- This is the surface a user sets vessels on in a balance for 220 g. Heights are from its underside, at the centre.
- Below it is a stainless 316 cone with a flat hub, 24 mm across, and a 3 mm spigot on the axis. The two stay joined for good.
- Round it is a ring with a square opening of 86.5 mm and its top edge at 2 mm. The pan must not touch it, and vessels should stand clear of it.
- Four stops lie on the diagonals, from 50.7 mm off the axis outward, 1.6 mm below the underside. A pressed corner must land on them.
- Load: 2.2 N up to 15 mm off centre, and a push of 50 N in the middle.
- A preloaded spring holds the pan up, so every gram of pan takes from the load it can hold.
- Spills are wiped off with water or 70% ethanol.
- Yearly need: 3,000.

The pan has to be flat, light and easy to clean. I laser-cut it from 2.5 mm stainless 316, which stands ethanol and welds to the cone. It needs no bends and no press tool.

At 80 mm square it clears the ring by about 3.3 mm on each side, and its corners reach 55.7 mm from the axis, some 5 mm over the stops. The thickness puts the weighing surface 0.5 mm above the ring's edge.

A solid plate would weigh 80 x 80 x 2.5 mm x 0.008 g/mm³ = 128 g. Star-shaped slots take out part of that. The webs between them, the eight spokes and the rim are all about 2.5 mm wide. Four of the spokes run along the diagonals, so there is metal over each stop.

The middle stays solid to 22 mm from the axis, so the whole 24 mm hub backs it under a 50 N push. A 3.1 mm hole takes the spigot and is welded shut.

The part in CadQuery (millimetres):

```python
"""Pan."""

from math import cos, pi, sin

import cadquery as cq

PAN = 80
PAN_T = 2.5
PAN_WEB = 2.5
STARS = (22, 26, 29, 33, 36, 60)
STAR_POINTS = 8
SPIGOT_D = 3


def star(r):
    points = []
    for n in range(2 * STAR_POINTS):
        reach = r if n % 2 else 1.6 * r
        angle = pi * n / STAR_POINTS
        points.append((reach * cos(angle), reach * sin(angle)))
    return cq.Workplane("XY").polyline(points).close().extrude(PAN_T)


# the open area inside the rim, divided by the radial webs
window = cq.Workplane("XY").rect(PAN - 2 * PAN_WEB, PAN - 2 * PAN_WEB).extrude(PAN_T)
web = cq.Workplane("XY").rect(2 * PAN, PAN_WEB).extrude(PAN_T)
for k in range(STAR_POINTS // 2):
    window = window.cut(web.rotate((0, 0, 0), (0, 0, 1), 360 * k / STAR_POINTS))

pan = (
    cq.Workplane("XY")
    .box(PAN, PAN, PAN_T, centered=(True, True, False))
    .edges("|Z")
    .fillet(2)
)
for inner, outer in zip(STARS[::2], STARS[1::2]):
    pan = pan.cut(window.intersect(star(outer).cut(star(inner))))

# welded shut over the cone's spigot
pan = pan.faces(">Z").workplane(origin=(0, 0, 0)).hole(SPIGOT_D + 0.1)

result = pan
```
